This is the power button in the crown of a small drone, whose shell is 1.2 mm thick there. Measure from the button's centre on the outer surface, y toward the tail and z up. The shell has a keyhole: a round hole of 11 mm with a slot 5.6 mm wide that runs back to y = 8.4. Under the shell a pad with its face at z = -1.4 reaches from y = 14.6 to 19.5, and a 1.5 mm pin stands down from it at y = 17, to z = -3. A tactile switch lies below the centre, its 3.5 mm tip at z = -6.9; it needs 1.6 N and 0.25 mm of travel. The button should lie flush, spring back by itself and ask 2 to 4 N of a finger. We need 100,000 a year.

A loose cap would need its own spring and guide, so I let one ABS moulding do it all. A disc of 9.8 mm and a neck 4.4 mm wide fill the keyhole, with a slit of 0.6 mm round disc and neck and 0.1 mm at the neck's end. The neck runs on as a tab 1.2 mm thick under the shell, to the pad, where a 1.6 mm hole drops over the pin and is cemented.

A post under the disc ends at z = -6.5, 0.4 mm above the switch, so the switch is never held down. Pressing takes 0.4 + 0.25 = 0.65 mm. The tab bends over the 6.3 mm between neck and pad, which needs about 1.1 N at the disc; with the switch that makes 2.7 N. The stress at the pad is 1.1 × 14.6 / 1.06 = 15 MPa, which ABS stands for years of presses.

All of it draws in a straight pull, and the gate sits on the tab's hidden end.

The model, in CadQuery:

```python
"""Button. Flush with the crown at z = 0; its springy tab runs on under the shell."""

import math
import cadquery as cq

RIB_DRAFT = 0.6
BUTTON = 9.8
BUTTON_NECK = 4.4
BUTTON_NECK_END = 8.3
BUTTON_Z = 47.2
TAB_DROP = 1.4
TAB_THICK = 1.2
TAB_PIN_AT = 17
TAB_PIN = 1.6
BOARD_THICK = 0.8
FLIGHT_Z = 32.5
SWITCH_HEIGHT = 7
SWITCH_PLAY = 0.4
FLIGHT_TOP = FLIGHT_Z + BOARD_THICK


def tan(angle):
    return math.tan(math.radians(angle))


def post(x, y, root, tip, d, draft=RIB_DRAFT):
    """A boss or core pin, d across at its tip, that widens toward its root."""
    length = abs(tip - root)
    return cq.Solid.makeCone(
        d / 2 + length * tan(draft), d / 2, length, cq.Vector(x, y, root), cq.Vector(0, 0, tip - root)
    )


button = (
    cq.Workplane("XY")
    .circle(BUTTON / 2)
    .extrude(-TAB_DROP)
    .moveTo(0, BUTTON_NECK_END / 2)
    .rect(BUTTON_NECK, BUTTON_NECK_END)
    .extrude(-TAB_DROP)
)

tab_length = TAB_PIN_AT + 4 - BUTTON_NECK_END
tab = (
    cq.Workplane("XY", origin=(0, 0, -TAB_DROP))
    .moveTo(0, BUTTON_NECK_END - 1.5 + tab_length / 2)
    .rect(BUTTON_NECK, tab_length)
    .moveTo(0, TAB_PIN_AT)
    .circle(TAB_PIN / 2)
    .extrude(-TAB_THICK)
)

plunger = post(0, 0, -TAB_DROP, FLIGHT_TOP + SWITCH_HEIGHT + SWITCH_PLAY - BUTTON_Z, 1.8)

result = button.union(tab).union(cq.Workplane(obj=plunger))
```
